The right arm of our life-size waitress is a hollow shell in two halves round a steel tube. You have the half that faces the body. It is on show, carries no tray load, and gets wiped and bumped.

It meets the outer half in an upright plane 177 mm from the robot's centre. In that plane the arm hangs from a round shoulder, 110 mm wide at 1,134 mm above the floor, narrows to about 80 mm, turns forward at an elbow near 855 mm, and ends in a rounded hand about 46 mm high, some 350 mm ahead of the shoulder. Towards the body it joins the torso in a plane 138 mm out, where the opening is about 100 mm wide and runs from about 1,020 to 1,190 mm up. The 25 mm tube enters there at 1,115 mm. Below the shoulder the torso narrows to 102 mm from the centre at the waist. Behind the seam, along both edges from the wrist up and round the shoulder, an ABS strip 12 mm wide and 6 mm deep is bonded to both halves. A ring of the same section is bonded into the shoulder's mouth and stands 4 mm out of it, into the torso. 300 a year.

Large, smooth, lightly loaded and made 300 times a year: that suits vacuum-formed ABS, painted with the rest of the figure. The tool is a single block, far cheaper than an injection mould of this length.

The seam's plane is the arm's widest section, so the half opens towards it and comes off its tool. I let the surface lean in by 2° from there along the arm. Over the round ends that lean alone would fade, and each closes in a small flat that would have no draft at all, 16 mm deep at the top of the shoulder and 5 mm at the fingertips. So the ends lean back from their tips as well, by at least 2°, which takes 0.6 mm off the larger flat's far edge. This starts from nothing at the seam and fades out again at the shoulder's mouth, so that both edges still meet their neighbours. Carried straight on, 2° would drop the mouth's top by 1.3 mm, away from the torso and onto the ring. The wall is 3 mm, and the forming is trimmed flat in both planes, at the seam and at the shoulder, so its edges butt against outer half and torso and can be filled over. The strip and the ring behind them line the edges up and carry the joint in shear when the arm is bumped.

Along the upper arm and forearm it reaches 30 to 37 mm in from the seam, which leaves a visible gap to the torso. Near the shoulder it swells until the torso's plane cuts it open, and the tube passes through that mouth. It has no holes or bosses: it is bonded, so nothing breaks the painted face.

The part in build123d (millimetres):

```python
"""Right arm inner."""

import math
from bisect import bisect
from functools import cache
from itertools import accumulate
from build123d import *

WALL = 3
DRAFT = 2  # each half leans in from its seam
PAST = 1.5  # a half's sections run this far past its seam, where it is trimmed
SEAM = 0.08  # each shell ends this far short of a seam
SHOULDER_X, ARM_X = 138, 177  # where an arm meets the torso; the arm's own seam
SHOULDER_Z, ELBOW_Z, ELBOW_R, ELBOW_TURN = 1134, 906, 52, 93  # the arm's middle line: down, round the elbow, then forward and a little up
ARM = [  # distance along that line, half thickness, outward from the seam, inward from it, fullness
    (0, 55, 41, 108, 2.1),
    (54, 54, 39, 78, 2.1),
    (109, 47, 37, 43.5, 2.1),
    (159, 42, 36, 37, 2.1),
    (219, 40, 37, 36, 2.1),
    (269, 39, 37, 36, 2.1),
    (319, 37, 36, 35, 2.1),
    (379, 32, 34, 33, 2.2),
    (459, 27, 33, 30, 2.3),
    (519, 25, 37, 36, 2.5),
    (564, 23, 37, 36, 2.5),
]
SHOULDER_CAP, FINGERS = 62, 45  # the round ends beyond the first and last row
END_DRAFT = 3.5  # the round ends lean back from their tips by this at the seam, which leaves the flats that close them over 2


def eased(rows, count, measured):
    """Rows at even steps, on curves that pass through the given ones and never overshoot them. The first few columns measure the steps."""
    steps = [math.dist(a[:measured], b[:measured]) for a, b in zip(rows, rows[1:])]
    rates = [[(v - u) / h for u, v in zip(a, b)] for a, b, h in zip(rows, rows[1:], steps)]
    slopes = [rates[0], *([2 * p * q / (p + q) if p * q > 0 else 0 for p, q in zip(a, b)] for a, b in zip(rates, rates[1:])), rates[-1]]
    out = []
    for i in range(count):
        s, k = i * sum(steps) / (count - 1), 0
        while k < len(steps) - 1 and s > steps[k]:
            s, k = s - steps[k], k + 1
        t, h = s / steps[k], steps[k]
        out.append([(1 + 2 * t) * (1 - t) ** 2 * a + t * (1 - t) ** 2 * h * p + t * t * (3 - 2 * t) * b + t * t * (t - 1) * h * q
                    for a, b, p, q in zip(rows[k], rows[k + 1], slopes[k], slopes[k + 1])])
    return out


def arch(centre, across, pull, half, high, fullness, count):
    """Evenly spaced points of a half section, from seam to seam over its crown."""
    high += PAST
    lean = math.tan(math.radians(DRAFT)) * high
    fine = []
    for k in range(401):
        turn = k * math.pi / 400
        rise = math.sin(turn) ** (2 / fullness) if 0 < k < 400 else 0
        fine.append(((half - lean * rise) * math.copysign(abs(math.cos(turn)) ** (2 / fullness), math.cos(turn)), high * rise - PAST))
    run = [0, *accumulate(math.dist(a, b) for a, b in zip(fine, fine[1:]))]
    points = []
    for k in range(count):
        s = run[-1] * k / (count - 1)
        i = min(bisect(run, s), 400) - 1
        t = (s - run[i]) / (run[i + 1] - run[i])
        u, w = (a + (b - a) * t for a, b in zip(fine[i], fine[i + 1]))
        points.append(centre + across * u + pull * w)
    return points


def sunk(grid, depth):
    """The grid of sections moved in by depth, square to its surface; its two end sections stay flat."""
    def slope(line, k):
        if 0 < k < len(line) - 1:
            return line[k + 1] - line[k - 1]
        return line[1] * 4 - line[0] * 3 - line[2] if k == 0 else line[k] * 3 - line[k - 1] * 4 + line[k - 2]

    normals = [[slope(ring, j).cross(slope([r[j] for r in grid], i)).normalized() for j in range(len(ring))] for i, ring in enumerate(grid)]
    i, j = len(grid) // 2, len(grid[0]) // 2
    inward = depth * math.copysign(1, normals[i][j].dot((grid[i][0] + grid[i][-1]) / 2 - grid[i][j]))
    moved = [[p + n * inward for p, n in zip(ring, ways)] for ring, ways in zip(grid, normals)]
    for end in (0, -1):
        axis = (grid[end][-1] - grid[end][0]).cross(grid[end][j] - grid[end][0]).normalized()
        level = sum(p.dot(axis) for p in moved[end]) / len(moved[end])
        moved[end] = [p + axis * (level - p.dot(axis)) for p in moved[end]]
    return moved


def lofted(grid):
    """The solid through a grid of half sections, each closed by its chord."""
    return Solid.make_loft([Wire([Edge.make_spline(ring, parameters=list(range(len(ring)))), Edge.make_line(ring[-1], ring[0])]) for ring in grid])


def arm_line(along):
    """A point of the arm's middle line, and the direction across it in the plane of the seam."""
    down, bend = SHOULDER_Z - ELBOW_Z, ELBOW_R * math.radians(ELBOW_TURN)
    turn = min(max(along - down, 0), bend) / ELBOW_R
    across, ahead = Vector(0, math.cos(turn), -math.sin(turn)), Vector(0, -math.sin(turn), -math.cos(turn))
    return Vector(ARM_X, -ELBOW_R, ELBOW_Z) + across * ELBOW_R + ahead * (along - down - turn * ELBOW_R), across


def leaned(ring, side, along):
    """A half section drawn back from the nearer tip, for draft over the round ends. This fades out at the shoulder's mouth, which has to meet the torso."""
    share = max(-along / SHOULDER_CAP, 0) - max((along - ARM[-1][0]) / FINGERS, 0)
    back = arm_line(along)[1].cross(Vector(1, 0, 0)) * (share * math.tan(math.radians(END_DRAFT)))
    beside = [side * (p.X - ARM_X) for p in ring]
    return [p + back * (w * max(1 - w / (ARM_X - SHOULDER_X), 0)) for p, w in zip(ring, beside)]


def arm_grid(side):
    """Half sections of the left arm's outer (side 1) or inner (side -1) half."""
    shares = (0.15, 0.3, 0.5, 0.7, 0.85, 0.95)
    cap, tip = ([(row[0] + reach * math.sqrt(1 - f * f), *(v * f for v in row[1:4]), row[4]) for f in shares]
                for row, reach in ((ARM[0], -SHOULDER_CAP), (ARM[-1], FINGERS)))
    return [leaned(arch(*arm_line(along), Vector(side, 0, 0), half, outward if side > 0 else inward, fullness, 13), side, along)
            for along, half, outward, inward, fullness in eased(cap + ARM + tip[::-1], 76, 4)]


@cache
def arm_body(side, depth=0):
    return lofted(sunk(arm_grid(side), depth))


def between(x, y, z):
    """The block that a shell is trimmed to: between two values of x, of y and of z, less its share of the glue lines."""
    return Solid.make_box(*(abs(b - a) - 2 * SEAM for a, b in (x, y, z)), Plane((min(x) + SEAM, min(y) + SEAM, min(z) + SEAM)))


@cache
def inner_arm():
    with BuildPart() as arm:
        add(arm_body(-1))
        add(between((SHOULDER_X, ARM_X), (-400, 100), (700, 1300)), mode=Mode.INTERSECT)
        add(arm_body(-1, WALL), mode=Mode.SUBTRACT)
    return arm.part


with BuildPart() as arm:
    mirror(inner_arm(), about=Plane.YZ)

result = arm.part
```
